An empty low-profile card slot at a server's rear needs a cover that passes cooling air but little radio noise. It takes the place of a card's bracket, so it follows the PCIe outline: 79.2 long, 18.42 wide, tip 10.2 wide, with a tab bent outwards at right angles.

Take the cover's outer face as x = 0, rearwards positive, the tab's seat as y = 0 and the slot's middle as z = 0, downwards positive. The frame's window, 59.5 x 12.1, starts 4 mm from the seat. An M3 screw stands in the seat at x 5.08, z -9.21. At y -75.2 a hook with a 0.9 mm pocket takes one edge of the tip. A peg's top, at x 9, lies at z 6.5 and supports the tab's other edge.

Users take the part out by hand, so no sharp edges. It must earth to the frame. Make 3,000 a year.

Stainless 304, 0.8 mm thick, slips into the 0.9 pocket, conducts to the frame and needs no plating on its cut edges. A progressive die makes the blank, vents and bend. Tumbling in a barrel then takes off the burrs.

The body narrows at 45 degrees to the tip, which goes under the hook. The tab is 12 mm deep and reaches from z -11.4 to 6.4, just clear of the peg. The screw's place is a notch 3.4 wide, open at the tab's edge, as on a card's own bracket.

The vents are 54 round holes of 2.4 mm in staggered rows, 54 x 4.5 = 244 mm² in all. Small holes hold back radio noise better than a few large ones of the same area. They all lie inside the frame's window. The webs between them are at least 1.1 mm, more than the sheet's thickness, so the punches leave them flat.

The model, in CadQuery:

```python
"""Low blank."""

import math

import cadquery as cq

T, R = 1.0, 0.8  # chassis sheet and its inside bend radius
REAR = 826
BLANK_T, BLANK_W, BLANK_TIP, BLANK_TAB = 0.8, 18.42, 10.2, 12
LOW_L = 79.2
BLANK_SCREW_X, BLANK_NOTCH, BLANK_EAR = REAR - T + 5.08, BLANK_W / 2, (-6.4, 11.4)  # the tab's notch lies at the bracket's edge

length = LOW_L
columns = 9
way = -1

w, tip, shoulder = BLANK_W / 2, BLANK_TIP / 2, 7.3 - length
near, far = (way * z for z in BLANK_EAR)

# Perforated plate, cut back beside the bend
plate = (
    cq.Workplane("YZ")
    .polyline([
        (-R, -w), (-R, near), (-2 * BLANK_T, near), (-2 * BLANK_T, w),
        (shoulder + w - tip, w), (shoulder, tip), (-length, tip),
        (-length, -tip), (shoulder, -tip), (shoulder + w - tip, -w),
    ])
    .close()
    .pushPoints([(-8.5 - 6 * i - 3 * (j % 2), 1.8 * (j - 2.5)) for i in range(columns) for j in range(6)])
    .circle(2.4 / 2)
    .extrude(-BLANK_T)
)

# Bend and tab
outer = R + BLANK_T
c = math.sqrt(0.5)
flange = (
    cq.Workplane("XY", origin=(0, 0, way * w))
    .moveTo(-BLANK_T, -R)
    .threePointArc((R - outer * c, -R + outer * c), (R, BLANK_T))
    .lineTo(BLANK_TAB, BLANK_T)
    .lineTo(BLANK_TAB, 0)
    .lineTo(R, 0)
    .threePointArc((R - R * c, -R + R * c), (0, -R))
    .close()
    .extrude(near - way * w)
)

# Ear at the end of the tab, with its screw notch
ear = cq.Workplane("XY", origin=(BLANK_T + 0.8, 0, far)).box(
    BLANK_TAB - BLANK_T - 0.8, BLANK_T, way * w - far, centered=False
)
notch = (
    cq.Workplane("XZ")
    .center(BLANK_SCREW_X - REAR + T, way * (BLANK_NOTCH + 1.3))
    .rect(3.4, 6)
    .extrude(T, both=True)
)

result = plate.union(flange).union(ear).cut(notch)
```
